- Front half of a twin runway for a trolley with a drop-test mast. Datum: mid-length, mid-height; x along, z up.
- Ends at x = ±2,010 butt brackets 50 thick and 320 high, flush all round.
- Outer face: M16 splice bolts at x = ±1,880 and ±1,935, z = -120, 0 and 120. They enter backing plates 280 high and 20 thick, flat against the inside of that face.
- A plate 308 x 6, full length, closes the side toward the other girder.
- Top: a running strip 30 wide on the centre line, with M6 screws every 480 from x = -1,920 to 1,920.
- Outer face: a cable shelf, with M6 screws at z = 130, x = -130, 320, 770, 1,220 and 1,670.
- Load: two wheels of 3 kN, 1,470 apart; legs 4,820 apart. Sag below 2 mm.
- Dry hall. Three a year.

The closing plate makes this piece three sides of a box, so it is a channel 320 x 50, laser-cut from 6 mm S355 and folded. An inside bend radius of 9 leaves 290 mm of flat wall, enough for the 280 mm backing plates.

With its plate the section has 265 cm³. With the trolley central, each wheel stands 1.675 m from its leg: 3 kN x 1.675 m = 5.0 kNm, or 19 MPa. Sag is about 1.4 mm, so stiffness is met with a thin wall.

The splice holes are 18 mm for M16. The M6 threads are cut straight into the 6 mm wall, which gives six turns. They wait until the box is welded and straightened, and are drilled through the clamped strip and shelf, because welding would pull earlier holes off line.

The model, in CadQuery:

```python
"""Front girder."""

import cadquery as cq

BEAM_TOP = 4500
GIRDER_W = 50
GIRDER_H = 320
GIRDER_R = 9
TUBE_WALL = 6
GIRDER_Z = BEAM_TOP - GIRDER_H / 2
JOINT_X = 2010  # where girder and knee meet
SPLICE_COLUMNS = (75, 130)
SPLICE_ROWS = (-120, 0, 120)
STRIP_SCREWS = range(-1920, 1921, 480)
SHELF_SCREWS = range(-130, 1700, 450)
SHELF_SCREW_Z = 4470
BOTH = (-1, 1)

hollow = (
    cq.Workplane("XY")
    .box(2 * JOINT_X, GIRDER_W - TUBE_WALL, GIRDER_H - 2 * TUBE_WALL)
    .edges("|X and <Y")
    .fillet(GIRDER_R)
    .translate((0, TUBE_WALL / 2, 0))
)

girder = (
    cq.Workplane("XY")
    .box(2 * JOINT_X, GIRDER_W, GIRDER_H)
    .edges("|X and <Y")
    .fillet(GIRDER_R + TUBE_WALL)
    .cut(hollow)
)

splice_holes = [(s * (JOINT_X - c), z) for s in BOTH for c in SPLICE_COLUMNS for z in SPLICE_ROWS]

result = (
    girder
    .copyWorkplane(cq.Workplane("XZ", origin=(0, -GIRDER_W / 2, 0)))
    .pushPoints(splice_holes)
    .circle(18 / 2)
    .cutBlind(-TUBE_WALL)
    .pushPoints([(x, SHELF_SCREW_Z - GIRDER_Z) for x in SHELF_SCREWS])
    .circle(6 / 2)
    .cutBlind(-TUBE_WALL)
    .copyWorkplane(cq.Workplane("XY", origin=(0, 0, GIRDER_H / 2)))
    .pushPoints([(x, 0) for x in STRIP_SCREWS])
    .circle(6 / 2)
    .cutBlind(-TUBE_WALL)
)
```
